Each rotor motor on our spraying drone has a 52 V speed controller screwed to the aluminium motor mount next to it. I need the part that goes behind the circuit board: it keeps the board's back away from the metal and holds the potting silicone until that sets.

Measure from the flat seat on the arm. It has four M3 threads in an 86 x 48 mm rectangle. The board is 96 x 56 x 1.6 mm with holes on the same pattern, and its underside stands 6 mm above the seat. A finned metal case, 100 x 60 mm, lands on the board's top face, and long screws through all of it must clamp the board. Solder joints stick out below the board. The signal leads also plug in below it, at one short end, through an opening 22 mm wide. Heat leaves through the case, so you needn't carry any. It lives in rotor wash full of fertiliser and shakes all the time. Eight per aircraft makes 240,000 a year.

It has to insulate, hold liquid silicone and take screw clamping, so it is a shallow moulded tray in PA6-GF30. The floor is 1.5 mm thick and leaves 4.5 mm under the board for solder joints and potting.

The board drops into a recess with 0.2 mm of play all round. It rests on a narrow ledge and on four solid corners, where the screws pass. Those corners take the clamping load straight down to the arm, so the board isn't bent.

The rim ends 0.3 mm below the board's nominal top face, so that the case lands on the board and not on the plastic. A drop of 0.1 mm would do at nominal sizes, but a board at the thin end of its tolerance would use it up. With the usual 10% it may be only 1.44 mm thick; the case would then land on the rim, 0.06 mm above the board, and the screws wouldn't clamp the board. The drop of 0.3 mm leaves 0.14 mm under the case with the thinnest board. Outside, the tray matches the case at 100 x 60 mm. One end has a mouth 22 mm wide, open down to the floor, for the signal leads. Lying flat, the tray can't hold liquid silicone, which would run out there. So the controller is potted standing on its other end, mouth up, with board and case clamped on, and filled no higher than just below the openings of the plug sockets. The case has a window for the status lamp at that lower end, just above the board. It is first stopped with clear silicone, as the potting above the board would otherwise run out there.

All but the shallow board recess has draft, and the tray draws straight out of the mould, with no slides. The gate is on a long side, just under the rim.

CAD program (CadQuery, mm):

```python
"""Controller tray. Shuts the board's back off from the mount and holds the potting; z = 0 lies on the mount"""

import math
import cadquery as cq

DRAFT = 1.0
ESC_L = 96
ESC_W = 56
ESC_LIFT, TRAY_FLOOR = 6, 1.5
ESC_SCREWS = [(x, y) for x in (-43, 43) for y in (-24, 24)]
BOARD_T = 1.6
RIM_DROP = 0.3  # below the board's top face, so that the case still clamps a board that is 10% thin


def tan(degrees):
    return math.tan(math.radians(degrees))


def level(z):
    return cq.Workplane("XY", origin=(0, 0, z))


TRAY_MOUTH = 11  # half its width; the controller is potted with this end up


def esc_room():
    """Inside case and tray, between their four screw bosses."""
    x, y = ESC_L / 2 + 2, ESC_W / 2 + 2
    corner = [(x - 2.5, y - 10), (x - 11, y - 10), (x - 11, y - 2.5)]
    half = [*corner, *((-a, b) for a, b in corner[::-1])]
    outline = [*half, *((-a, -b) for a, b in half)]
    inner_corners = cq.selectors.BoxSelector((10 - x, 9 - y, -1), (x - 10, y - 9, 1))
    return (
        cq.Sketch()
        .polygon([*outline, outline[0]])
        .vertices(">Y or <Y")
        .fillet(1.5)
        .reset()
        .vertices(">X or <X")
        .fillet(0.8)
        .reset()
        .vertices(inner_corners)
        .fillet(3.5)
        .reset()
    )


x, y = ESC_L / 2, ESC_W / 2
rim = ESC_LIFT + BOARD_T - RIM_DROP
outside = cq.Sketch().rect(ESC_L + 4, ESC_W + 4).vertices().fillet(2.5).reset()
tray = level(rim).placeSketch(outside).extrude(-rim, taper=DRAFT)

board = level(ESC_LIFT).rect(ESC_L + 0.4, ESC_W + 0.4).extrude(BOARD_T)
room = level(ESC_LIFT).placeSketch(esc_room()).extrude(TRAY_FLOOR - ESC_LIFT, taper=2)
tray = tray.cut(board).cut(room)
tray = tray.edges(
    cq.selectors.BoxSelector((-x - 5, -y - 5, TRAY_FLOOR - 0.1), (x + 5, y + 5, TRAY_FLOOR + 0.1))
).fillet(0.6)

mouth_h = ESC_LIFT + BOARD_T
mouth_top = TRAY_MOUTH + mouth_h * tan(2)
mouth = (
    cq.Workplane("YZ", origin=(x - 3, 0, TRAY_FLOOR))
    .polyline([(-TRAY_MOUTH, 0), (TRAY_MOUTH, 0), (mouth_top, mouth_h), (-mouth_top, mouth_h)])
    .close()
    .extrude(8)
)

bore = cq.Solid.makeCone(3.4 / 2, 3.4 / 2 + ESC_LIFT * tan(DRAFT), ESC_LIFT)
bores = cq.Workplane("XY").pushPoints(ESC_SCREWS).eachpoint(lambda loc: bore.moved(loc))

result = tray.cut(mouth).cut(bores)
```
